When the air fails, this tail rod holds a clamp's piston against 553 N. Datum: its front face, on the floor of the piston's rear pocket; distances run rearwards, in the clamped position without a panel.
- Pocket: 2.5 mm deep, 8.1 mm wide across the rod.
- An M4 × 60 screw passes right through from behind. Its thread in the front rod starts 6.5 mm ahead of the datum and is 8.5 mm deep. The room behind ends at 52 mm.
- A 10 mm bush lies from 3.5 to 15.5 mm, with an O-ring at 6 mm. The rod is pushed in from the front, and at work moves up to 12 mm forward.
- A forked wedge rises from below, square to the rod, with prongs 6.4 mm apart. Its rear faces lean 13° and cross the rod's axis at 33 mm. On a 3 mm panel the prongs overlap the rod by only 2.6 mm.
- Either way up must be right. 1,200 a year.

The wedge bears on small shoulders at every cycle, so I turn the rod from 42CrMo4, mill it, harden it to 52 HRC and grind it outside and on the shoulders.

It is 9.9 mm round, which gives 0.1 mm of play in the bush. Two flats leave a waist 6 mm wide for the prongs, from 22.5 mm to the shoulders at 33 mm. Each shoulder is a shallow roof, with 13° both above and below the axis, so the rod fits either way up. On a 3 mm panel about 7.6 mm² still bears: 73 MPa.

The screw's way is 4.3 mm, which leaves only 0.85 mm of wall at the waist. This is the rod's thin spot.

At 46 mm long, it gives the screw 7.5 mm of thread and leaves its head free. A taper at the rear end and a 45° ramp ahead of the waist carry the O-ring over as the rod is pushed in. Short flats, 8 mm across, stop it turning.

The part in build123d (millimetres):

```python
"""Lock rod."""

import math
from build123d import *

END_L = 49.5
BARREL_X = -END_L
EDGE = 0.4
SEAL_LEAD = (2, 0.7)  # the rods' lead-in for their seals, long and deep
TAIL_D = 10
SPIGOT_L = 5
OVERTRAVEL = 1  # the piston is still this far off the end block when the hook lies on the bare seat
LOCK_X = -29.5
PISTON_X = BARREL_X - SPIGOT_L - OVERTRAVEL
KEY_DEPTH = 2.5
JOURNAL_D = TAIL_D - 0.1  # the tail rod's play takes up what the covers are out of line
TAIL_KEY_W = 8.1
M4_CLEAR = 4.3
FLATS_L = 3
KEY_PLAY = 0.1
TAIL_X, TAIL_L, TAIL_FLATS_W = PISTON_X - KEY_DEPTH, 46, TAIL_KEY_W - KEY_PLAY
WAIST_W, WAIST_X = 6, LOCK_X - 6 - TAIL_X  # the flats that the plunger's fork straddles, and their front end
WEDGE_ANGLE = 13
WEDGE_HALF = 4.5
WEDGE_SLOPE = math.tan(math.radians(WEDGE_ANGLE))
SHOULDER_X = LOCK_X + WEDGE_HALF - TAIL_X


def waist_outline():
    """Corners (x, z) of a flat on the lock rod; its rear end is the roof-shaped shoulder that the wedge bears on."""
    r = TAIL_D / 2
    return [(WAIST_X, -r), (SHOULDER_X + r * WEDGE_SLOPE, -r), (SHOULDER_X, 0), (SHOULDER_X + r * WEDGE_SLOPE, r), (WAIST_X, r)]


r, hole, waist = JOURNAL_D / 2, M4_CLEAR / 2, WAIST_W / 2
with BuildPart() as rod:
    with BuildSketch():
        Polygon((0, hole), (TAIL_L, hole), (TAIL_L, r - SEAL_LEAD[1]), (TAIL_L - SEAL_LEAD[0], r), (EDGE, r), (0, r - EDGE), align=None)
    revolve(axis=Axis.X)
    for side in (1, -1):
        with BuildSketch(Plane.XZ.offset(side * waist)):
            Polygon(*waist_outline(), align=None)
        extrude(amount=side * r, mode=Mode.SUBTRACT)
        # The ramp that passes the tail bush's O-ring, and the flat that clocks the rod in the piston
        with BuildSketch():
            Polygon(*[(WAIST_X, side * waist), (WAIST_X, side * (waist + r)), (WAIST_X - r, side * (waist + r))][::side], align=None)
            with Locations((0, side * (TAIL_FLATS_W + r) / 2)):
                Rectangle(2 * FLATS_L, r)
        extrude(amount=TAIL_D, both=True, mode=Mode.SUBTRACT)

result = rod.part
```
